- The outer beam of a folding jib. It runs from the elbow fork to the tip block, with cables and an air hose inside.
- Datum: the outer elbow pivot, x along the arm; heights from the arm's underside.
- Fork: shoulder at x = 93, 110 wide × 150 high with 20 mm corners, to be met flush. Tip block: shoulder at x = 1232, 150 high.
- Both send a spigot inside, 73 wide × 127.7 high, which lies on the arm's floor; picked shims fill the gap above.
- M8 screws enter the spigots from above and below at x = 122, 206, 1130 and 1214, y = ±25.
- A steel strip lies on top, held by M8 screws at y = ±25, every 84 mm from x = 290 to 1046.
- Load: 1,530 N down at x = 1360, and the same rope pull back along the top at height 187; 2,670 N each if the hook snags.
- Indoors; 150 a year.

The section stays the same from fork to tip, and 150 arms a year use about 170 m of it, so it is an extrusion, sawn to 1,139 mm and drilled in a jig.

Bending is upright, so the metal sits in the top and floor, 10 mm each, and the sides are only 4 mm. The thick top also gives the strip's M8 screws enough thread, and the floor takes countersunk heads flush. Together with the spigot, the two walls leave 2.3 mm, or 3.5 mm over the seats in the spigot, for shims, which take up the extrusion's tolerance.

At the fork's inner screws, x = 206, the moment is about 1.8 kN m. With the holes taken off, the section modulus is about 123,000 mm³, so the stress is 15 MPa, or 25 with a snagged hook. Stiffness is the better measure: beyond the spigot, the load bends the arm about 1 mm.

The model, in build123d:

```python
"""Outer arm."""

import functools
from build123d import *

CLEAR = {3: 3.4, 4: 4.5, 5: 5.5, 6: 6.6, 8: 9, 10: 11, 12: 13.5, 16: 18, 20: 22}
SUNK = 2.24  # head of ISO 10642, in diameters
OUTER_W, OUTER_H, OUTER_R, OUTER_END = 110, 150, 20, 1232
OUTER_WALLS = (4, 10, 10, 14)
STRIP_ROW = 25
FIRST_SCREW = 122
OUTER_PITCH = 84
OUTER_SCREWS = [FIRST_SCREW + k * OUTER_PITCH for k in range(14)]
SEAM = 93
UP = (0, 0, 1)
DOWN = (0, 0, -1)


def facing(way, points):
    """Places on a face that looks that way: holes run into it, and screws stand on it."""
    return [Plane(origin=p, z_dir=way).location for p in points]


def rows_of(xs, z):
    return [(x, y, z) for x in xs for y in (-STRIP_ROW, STRIP_ROW)]


def half_section(points):
    with BuildSketch(Plane.XZ) as section:
        Polygon(*points, align=None)
    return section.sketch


@functools.cache
def hole_shape(points):
    with BuildPart() as hole:
        revolve(half_section([(0, points[0][1]), *points, *([(0, points[-1][1])] if points[-1][0] else [])]), Axis.Z)
    return hole.part


def sink(places, *points):
    with Locations(*places):
        add(hole_shape(points), mode=Mode.SUBTRACT)


def drilled(places, d, depth, above=0):
    sink(places, (d / 2, above), (d / 2, -depth))


def countersunk(places, size, depth):
    rim = SUNK * size / 2
    sink(places, (rim, 0), (CLEAR[size] / 2, CLEAR[size] / 2 - rim), (CLEAR[size] / 2, -depth))


def arm_section(width, height, radius, walls):
    side, top, floor, inside = walls
    with BuildSketch() as section:
        RectangleRounded(width, height, radius, align=(Align.CENTER, Align.MIN))
        with Locations((0, floor)):
            RectangleRounded(width - 2 * side, height - top - floor, inside, align=(Align.CENTER, Align.MIN), mode=Mode.SUBTRACT)
    return section.sketch


OUTER_SPIGOT_SCREWS = [*OUTER_SCREWS[:2], *OUTER_SCREWS[-2:]]

wall = OUTER_WALLS[1]
with BuildPart() as arm:
    extrude(Plane.YZ.offset(SEAM) * arm_section(OUTER_W, OUTER_H, OUTER_R, OUTER_WALLS), OUTER_END - SEAM)
    drilled(facing(UP, rows_of(OUTER_SCREWS[2:-2], OUTER_H)), 8, wall + 1)
    drilled(facing(UP, rows_of(OUTER_SPIGOT_SCREWS, OUTER_H)), CLEAR[8], wall + 1)
    countersunk(facing(DOWN, rows_of(OUTER_SPIGOT_SCREWS, 0)), 8, wall + 1)

result = arm.part
```
